- Sliding housing for the front bearing of a sprung upper feed roll; 4 a machine, 160 a year.
- In mm from the roll shaft's axis; z forward from the wall's front face.
- It slides upright in a window of a 50 thick wall: 125 wide, from 69 below the axis to 86 above. It must rise 5.
- Bearing 55 × 100 × 25, middle at z -15.5, floating 1 each way. The shaft tilts 1°.
- Bearing cap in front: spigot 99.9 × 2, four M6 on 112.
- Disc springs, 50 outside, press with 17.8 kN on its top, 76 above the axis, at z -25. A 24.9 pin dips up to 13.5 into that face.
- Two lifting springs, 16 pocket, 28 long as fitted, stand on the window's floor at x ±48, z -32.
- Two 10 thick strips on the wall's back reach 8 into the window to keep it upright.
- Oil, some scale.

The springs press 9.5 mm behind the bearing's middle, which tips the block with 17.8 kN × 9.5 mm = 169 N m. Grooves 10.1 mm wide in both flanks therefore run on the strips behind the wall. They are the reason for a depth of 70: 50 in the window, 10 for the groove and 10 for the lip behind it.

The block is milled from C45. Outline and bearing seat are cut in one set-up, so the bore stays parallel to the flanks, which have 0.05 mm of play a side. Phosphating holds oil on them.

The seat is 29 deep: 2 for the cap's spigot, 25 for the bearing and 1 of float at each end. Behind it a 92 bore leaves a shoulder and lets the shaft tilt.

Above the bearing stand 26 mm of steel, of which 12 remain under the 14 deep pilot for the pin. The lifting springs' pockets are 23 deep, because 5 of their 28 mm bridge the gap under the block.

The model, in OpenSCAD:

```openscad
// Pinch block.

$fn = 96;
eps = 0.01;

M6 = 6;
M6_PITCH = 1;
M6_CORE = 5;
PLAY = 0.05;  // a side, in slideways and pilots
END_ROOM = 1;  // before and behind each floating bearing, and at a shoulder that must not bear
ROLL_BEARING = [55, 100, 25];  // 22211
WALL_T = 50;
SEAM = 0.5;
MODULE = 4;
ROLL_TEETH = 38;
ROLL_Y = MODULE * ROLL_TEETH / 2;
SPIGOT = 2;  // of the front caps
FLOAT_Z = -SPIGOT - END_ROOM;  // the face of the front bearings, which float
CAP_PCD = 112;
WINDOW_W = 125;
WINDOW_Y = [7, 162];
BLOCK_Y = [-64, 76];  // from the upper roll's axis
PINCH_PILOT = 25;
BLOCK_T = 70;
PINCH_KEEPER_T = 10;
PINCH_KEEPER_X = [WINDOW_W / 2 - 8, WINDOW_W / 2 + 17];  // two keepers on the wall's back stand in grooves of each block
RAISERS = [[-48, -32], [48, -32]];  // die springs under each block, as fitted
RAISER_D = 16;
RAISER_L = 28;

// A block between two x, two y and two z, with bevelled upright edges.
module slab(xs, ys, zs, bevel = 0) {
    size = [xs[1] - xs[0], ys[1] - ys[0]];
    translate([(xs[0] + xs[1]) / 2, (ys[0] + ys[1]) / 2, zs[0]])
        linear_extrude(zs[1] - zs[0])
            hull() {
                square([size[0] - 2 * bevel, size[1]], center = true);
                square([size[0], size[1] - 2 * bevel], center = true);
            }
}

// A cutter that goes down from z = 0.
module bored(d, depth) {
    translate([0, 0, -depth])
        cylinder(d = d, h = depth + eps);
}

// Blind threads, drilled three pitches deeper.
module tapped(size, core, pitch, depth) {
    bored(core, depth + 3 * pitch);
    bored(size, depth);
}

difference() {
    slab([-WINDOW_W / 2 + PLAY, WINDOW_W / 2 - PLAY], BLOCK_Y, [-BLOCK_T, 0], bevel = 4);

    // keeper grooves
    for (side = [0, 1])
        mirror([side, 0, 0])
            slab([PINCH_KEEPER_X[0] - SEAM, WINDOW_W],
                 [BLOCK_Y[0] - eps, BLOCK_Y[1] + eps],
                 [-WALL_T - PINCH_KEEPER_T - PLAY, PLAY - WALL_T]);

    bored(ROLL_BEARING[1] - 8, BLOCK_T + eps, $fn = 192);
    bored(ROLL_BEARING[1], ROLL_BEARING[2] + END_ROOM - FLOAT_Z, $fn = 192);  // H7; this bearing floats

    for (angle = [45 : 90 : 315])
        rotate([0, 0, angle])
            translate([CAP_PCD / 2, 0, 0])
                tapped(M6, M6_CORE, M6_PITCH, 14);

    translate([0, BLOCK_Y[1], -WALL_T / 2])
        rotate([-90, 0, 0])
            bored(PINCH_PILOT, 14);  // pilots the pinch screw

    for (p = RAISERS)
        translate([p[0], BLOCK_Y[0], p[1]])
            rotate([90, 0, 0])
                bored(RAISER_D, RAISER_L - (ROLL_Y + BLOCK_Y[0] - WINDOW_Y[0]));
}
```
